This piece keeps a coil's copper off the steel on one side of a stator tooth. Measure x outward from the motor's axis along the tooth's centre line, and y from that line. The steel runs from the shoe's tip at (29.5, 5.8) to (31.5, 4.4), along the flank to (50.5, 4.4), then along the yoke to the slot's middle at (50.5, 13.5). Both inner corners have a 0.7 mm radius.

The stack is 90 mm long. At each end sits an insulator flush with the tooth, its sides straight for 2.5 mm before they round over. The first wires lie 4.95 mm from the centre line. The motor runs from a 200 V drive, its winding reaches 120 °C, and the slot is filled with resin after winding. Yearly need: 480,000.

Only 0.55 mm lies between steel and wire, so this is a job for film, not a moulding. I use polyester film with aramid paper on its faces, 0.5 mm thick. That leaves 0.05 mm for the wire to go down without scraping.

The film is creased twice, to follow the back of the shoe, the flank and the yoke. It stops 1 mm short of the slot's middle, so it doesn't meet the liner from the next tooth. Its section is constant, which lets it be drawn off a coil through a creasing die and cut to length.

The length is 95 mm. At each end 2.5 mm stands out of the stack and laps the insulator's straight side, so no bare steel edge faces the wire at the joint. Any further, and the film would stand unsupported where the insulator rounds over.

The part in build123d (millimetres):

```python
"""Slot liner. Creased film on one flank of a tooth, from the shoe's tip to 1 mm short of the slot's middle."""

import math
from build123d import *

TEETH = 12
STATOR_BORE = 58
STACK = 90
TOOTH, SLOT_TOP, SLOT_BOTTOM, SLOT_MOUTH, SLOT_CORNER = 8.8, 31.5, 50.5, 4, 0.7
FILM, LAP = 0.5, 2.5  # the liners stand out of the stack at both ends and lap the insulators


def turned_by(point, degrees):
    a = math.radians(degrees)
    return (point[0] * math.cos(a) - point[1] * math.sin(a), point[0] * math.sin(a) + point[1] * math.cos(a))


def lean(length, degrees):
    return length * math.tan(math.radians(degrees))


def outline(corners, plane=Plane.XY):
    """A face from its corners (x, y), or (x, y, radius) where they are rounded."""
    with BuildSketch(plane) as sketch:
        points = [c[:2] for c in corners]
        turn = sum(a[0] * b[1] - a[1] * b[0] for a, b in zip(points, points[1:] + points[:1]))
        Polygon(*(points if turn > 0 else points[::-1]), align=None)
        for x, y, radius in (c for c in corners if len(c) > 2):
            fillet(sketch.vertices().sort_by_distance((x, y, 0))[0], radius)
    return sketch.sketch


SLOT_LIP = STATOR_BORE / 2 + 1
SHOE_TIP = turned_by((SLOT_LIP, -SLOT_MOUTH / 2), 180 / TEETH)
SHOE_ANGLE = math.degrees(math.atan2(SHOE_TIP[1] - TOOTH / 2, SLOT_TOP - SHOE_TIP[0]))
SLOT_APEX = lean(SLOT_BOTTOM, 180 / TEETH)


def slot_corners(inset=0):
    """Half a slot, in the axes of the tooth beside it: the back of the shoe, the flank, and the bottom to near the slot's middle."""
    flank, bottom, off = TOOTH / 2 + inset, SLOT_BOTTOM - inset, turned_by((0, inset), -SHOE_ANGLE)
    return [(SHOE_TIP[0] + off[0], SHOE_TIP[1] + off[1]), (SLOT_TOP + lean(inset, SHOE_ANGLE / 2), flank, SLOT_CORNER - inset), (bottom, flank, SLOT_CORNER - inset), (bottom, SLOT_APEX - 1)]


LINER_SPAN = STACK + 2 * LAP

with BuildPart() as liner:
    extrude(outline(slot_corners() + slot_corners(FILM)[::-1]), amount=LINER_SPAN)

result = liner.part
```
